A wafer robot's turning frame stands on this part (200 a year), which passes 4.8 N m from a pulley below, and a ball screw's 200 N thrust, to a spine. In mm from the axis, the pulley lies underneath to radius 51.4, with a 20 mm pilot 8 high, and at radius 38 four M4 threads (from 45°) and a 3 mm dowel (20°), and its belt runs outward past this part's edge, 0.5 mm below the underside; above stand the spine (M4 at x -58, y 0 and ±22, dowels at ±31), a tie bar (M3 at 65, 5 and 65, 19), three 8 mm pillars to be located (-35, 50; 15, 60; 10, 28), a brake (three M3 from 90°, radius 17 round -8, 51), and M3 items at (-36, 3), (-15, 15) and radius 37, 350°. A 7 mm cable climbs at radius 26 from 245° to 305°, its tie at 180° must stay reachable, and fixed wires begin at radius 75.

One flat disc can hold all these places in register, so it is milled from aluminium plate with a bored 20 mm pilot for the pulley. A radius of 72 mm keeps it 3 mm inside the fixed wires. The thickness of 8 mm matches the pilot. At the spine's edge the thrust bends a section about 97 mm wide: 200 N × 45 mm / 1,040 mm³ gives 9 MPa.

The pillars stand in bored seats 1.5 mm deep, because screws in clearance holes would not locate the ball screw. Their screws come from below. The heads are sunk 4.2 mm, since one of them lies over the pulley and the other two sweep over its belt; that leaves 2.3 mm of metal under each head, the thinnest seat in the part. The screws of spine and tie bar are sunk from below for the same belt.

Spine dowel holes are reamed 0.02 mm over size, so that the floor slips over the pair. A 10 mm curved slot passes the cable, and a 9 mm hole gives access to its tie.

The part in CadQuery (millimetres):

```python
"""Rotary floor."""

import math
import cadquery as cq

LEAD = 0.4
CLEAR = {2: 2.4, 2.5: 2.9, 3: 3.4, 4: 4.5, 6: 6.6}  # ISO 273 medium
COUNTERBORE = {2: 4.2, 2.5: 5, 3: 6, 4: 8, 6: 14}
DOWEL_PLAY = 0.02  # holes that slip over a pair of dowels are reamed so much over size
COIL_RADII = (26, 63)
ROTARY_R = 72
ROTARY_T = 8
THETA_PILOT_R = 10
THETA_SCREW_R = 38
COIL_TIE_ANGLE = 180
FLOOR_WINDOW = (235, 305)
CABLE_WINDOW_W = 10
SPINE_X = -53
SPINE_T = 10
SPINE_SCREW_Y = 22
SPINE_DOWEL_Y = 31
TIE_BAR_X = 62
TIE_BAR = (6, 24)
TIE_BAR_SCREWS = (5, 19)
CARRIAGE_H = 13
SCREW_AT = (-8, 51)
PILLARS, PILLAR_D, PILLAR_SEAT = ((-35, 50), (15, 60), (10, 28)), 8, 1.5  # places, diameter, depth of the seats
BRAKE_SCREW_R = 17
BUMPER_Y = 3
FLOOR_EARTH = (-15, 15)
CLIP_REACH = 8
FLOOR_CLIP = (29, 350)
BACK_X = SPINE_X + CARRIAGE_H
BACK_T = 8


def polar(r, angle):
    return r * math.cos(math.radians(angle)), r * math.sin(math.radians(angle))


def circle_of(r, count, start=0):
    return [polar(r, start + 360 * k / count) for k in range(count)]


def both_sides(x, y):
    return [(x, y), (x, -y)]


def from_below(points):
    return [(x, -y) for x, y in points]


THETA_SCREWS, THETA_DOWEL = circle_of(THETA_SCREW_R, 4, 45), [polar(THETA_SCREW_R, 20)]
SPINE_SCREWS = [(SPINE_X - SPINE_T / 2, y) for y in (-SPINE_SCREW_Y, 0, SPINE_SCREW_Y)]
SPINE_DOWELS = both_sides(SPINE_X - SPINE_T / 2, SPINE_DOWEL_Y)
TIE_SCREWS = [(TIE_BAR_X + TIE_BAR[0] / 2, y) for y in TIE_BAR_SCREWS]
BRAKE_SCREWS = [(SCREW_AT[0] + x, SCREW_AT[1] + y) for x, y in circle_of(BRAKE_SCREW_R, 3, 90)]
CLIP_SCREW = [polar(FLOOR_CLIP[0] + CLIP_REACH, FLOOR_CLIP[1])]
BUMPER_SCREW = (BACK_X + BACK_T / 2, BUMPER_Y)

# plate with the pilot bore and the pillar seats
floor = (
    cq.Workplane("XY")
    .circle(ROTARY_R)
    .extrude(ROTARY_T)
    .faces(">Z")
    .workplane()
    .pushPoints([(0, 0)])
    .hole(2 * THETA_PILOT_R)
    .pushPoints(PILLARS)
    .circle(PILLAR_D / 2)
    .cutBlind(-PILLAR_SEAT)
    .faces(">Z")
    .edges()
    .filter(lambda e: e.radius() < ROTARY_R - 1)
    .chamfer(LEAD)
)

# cable window
start, end = FLOOR_WINDOW
middle = (start + end) / 2
inner, outer = COIL_RADII[0] - CABLE_WINDOW_W / 2, COIL_RADII[0] + CABLE_WINDOW_W / 2
window = (
    cq.Workplane("XY")
    .moveTo(*polar(inner, start))
    .threePointArc(polar(inner, middle), polar(inner, end))
    .tangentArcPoint(polar(outer, end), relative=False)
    .threePointArc(polar(outer, middle), polar(outer, start))
    .tangentArcPoint(polar(inner, start), relative=False)
    .close()
    .extrude(ROTARY_T)
)
floor = floor.cut(window)

# holes from above: pulley, dowels, way to the cable tie, M3 threads
floor = (
    floor.faces(">Z")
    .workplane(origin=(0, 0, 0))
    .pushPoints(THETA_SCREWS)
    .cboreHole(CLEAR[4], COUNTERBORE[4], 4.2)
    .pushPoints(THETA_DOWEL)
    .hole(3)
    .pushPoints(SPINE_DOWELS)
    .hole(3 + DOWEL_PLAY)
    .pushPoints([polar(COIL_RADII[0], COIL_TIE_ANGLE)])
    .hole(9)
    .pushPoints([FLOOR_EARTH, BUMPER_SCREW] + BRAKE_SCREWS + CLIP_SCREW)
    .hole(3)
)

# screws from below: pillars, spine, tie bar
floor = (
    floor.faces("<Z")
    .workplane(origin=(0, 0, 0))
    .pushPoints(from_below(list(PILLARS) + SPINE_SCREWS))
    .cboreHole(CLEAR[4], COUNTERBORE[4], 4.2)
    .pushPoints(from_below(TIE_SCREWS))
    .cboreHole(CLEAR[3], COUNTERBORE[3], 3.2)
)

result = floor
```
